This pinion moves a microscope's stage slide front to back. It is driven by a hollow vertical shaft and rolls along a fixed brass rack. Heights are in mm above the floor of the slide's pocket, which is 14 across with an 8 hole for the shaft.

- Rack: module 0.5, 20°, 6 wide, from height 1 to 7; pitch line 5.75 from the shaft's axis.
- Hollow shaft: 7.95 outside up to height 0, then 7.53 up to height 5.
- Inner shaft: 3.97, comes up through the hollow one, turns separately and needs its upper bearing here.
- The inner shaft's own pinion begins at height 7.8.

A spring pulls the pinion onto the pocket's floor with 25 N. At an end stop, fingers may push with 15 N on the rim of the 28 mm knob. Culture medium can get in. We need 1,000 a year.

The rack's pitch line sets the size: 2 × 5.75 / 0.5 = 23 teeth, or 36.1 mm of travel a turn. The teeth are thinned by 0.06 mm for backlash.

A forced knob gives 15 × 14 = 210 N mm, so 37 N at the teeth. With a form factor of 0.33 they bear 37 / (6 × 0.5 × 0.33) = 37 MPa. Strength is no issue, so medium decides the steel. Stainless 303, as first chosen, cuts freely, but its sulphur lets salt pit it where medium dries. With only 0.75 mm round the teeth, the pocket can't be wiped out without taking the drive apart. The pinion must therefore change to stainless 316L, which cuts more slowly but resists salt much better. It is turned, reamed and hobbed straight through.

The bore does two jobs. Its lower 5.5 mm is 7.5 mm wide and presses onto the hollow shaft's end, with 1.4 mm of wall left under the teeth. Above that, a web 1.8 mm thick has a 4 mm hole in which the inner shaft runs, so no separate bush is needed.

At 7.3 mm long, the pinion covers the whole rack and stays 0.5 mm below the other pinion. Its flat lower end slides on the pocket's floor.

CAD program (CadQuery, mm):

```python
"""Y pinion, upright. Its lower end, on the pocket's floor, is at z = -11.5."""

from math import acos, cos, pi, radians, sin, tan
import cadquery as cq

RACK_M = 0.5
PINION_Z = 23
BACKLASH = 0.12


def teeth(module, count, z0, z1):
    """An involute gear with a tooth on +x."""
    pitch, pressure = module * count / 2, radians(20)
    base, root, tip = pitch * cos(pressure), pitch - 1.25 * module, pitch + module

    def flank(r, s, k):
        a = acos(min(base / r, 1))
        half = (pi / 2 - BACKLASH) * module / (2 * pitch) + tan(pressure) - pressure - tan(a) + a
        angle = 2 * pi * k / count + s * half
        return r * cos(angle), r * sin(angle)

    low = max(base, root)
    mid = (low + tip) / 2
    outline = cq.Workplane("XY", origin=(0, 0, z0)).moveTo(*flank(root, -1, 0))
    for k in range(count):
        if k > 0:
            outline = outline.lineTo(*flank(root, -1, k))
        if low > root:
            outline = outline.lineTo(*flank(low, -1, k))
        outline = (
            outline.threePointArc(flank(mid, -1, k), flank(tip, -1, k))
            .lineTo(*flank(tip, 1, k))
            .threePointArc(flank(mid, 1, k), flank(low, 1, k))
        )
        if low > root:
            outline = outline.lineTo(*flank(root, 1, k))
    return outline.close().extrude(z1 - z0)


result = (
    teeth(RACK_M, PINION_Z, -11.5, -4.2)
    .faces("<Z")
    .workplane(origin=(0, 0, -11.5))
    .cboreHole(4, 7.5, 5.5)
    .faces("<Z")
    .edges(cq.selectors.NearestToPointSelector((0, 0, -11.5)))
    .chamfer((8.1 - 7.5) / 2)
)
```
